Seal the joint between a plastic tank's roof and the flat plate that closes it. The tank holds peroxide solution. There is no pressure, only splashes and fog.

The roof has a round opening of 160 mm. Six threaded bosses stand round it on a radius of 110, each with a flange 20 in diameter and 1.5 high. Metal stops in the bosses hold the plate 2.0 mm above the roof. The roof is moulded and not quite flat, and the nuts must stay nearly loose (0.6 N m), so the seal may not need much force.

It should find its own place during assembly, as nobody can see it once the plate is on. The plate comes off for cleaning, and the seal is used again. One a robot, 200 a year.

Low clamping force and an uneven roof rule out solid rubber. Closed-cell EPDM sponge gives way easily, takes up no liquid and stands peroxide. It is cut from 3 mm sheet. The stops press it to 2, by a third of its thickness, however the nuts are tightened.

The ring's outside diameter is 200 mm. The bosses' flanges begin at radius 110 - 10 = 100, so the ring drops in between them and is centred without glue or a groove.

It is 14 wide, with an inside diameter of 172. That leaves 6 mm of roof between the opening's edge and the seal, so the sponge cannot hang into the tank. A plain ring has no right or wrong side when it is put back after cleaning.

The model, in build123d:

```python
"""Tank gasket."""

from functools import cache
from build123d import *

GASKET_W = 14
GASKET_T = 3
TIE_ROD_R = 110
TANK_BOSS_FLANGE = (20, 1.5)


def tube(outer, wall, length):
    with BuildPart() as pipe:
        with BuildSketch():
            Circle(outer / 2)
            Circle(outer / 2 - wall, mode=Mode.SUBTRACT)
        extrude(amount=length)
    return pipe.part


@cache
def make_tank_gasket():  # under the plate; the bosses' flanges centre it
    return tube(2 * TIE_ROD_R - TANK_BOSS_FLANGE[0], GASKET_W, GASKET_T)


result = make_tank_gasket()
```
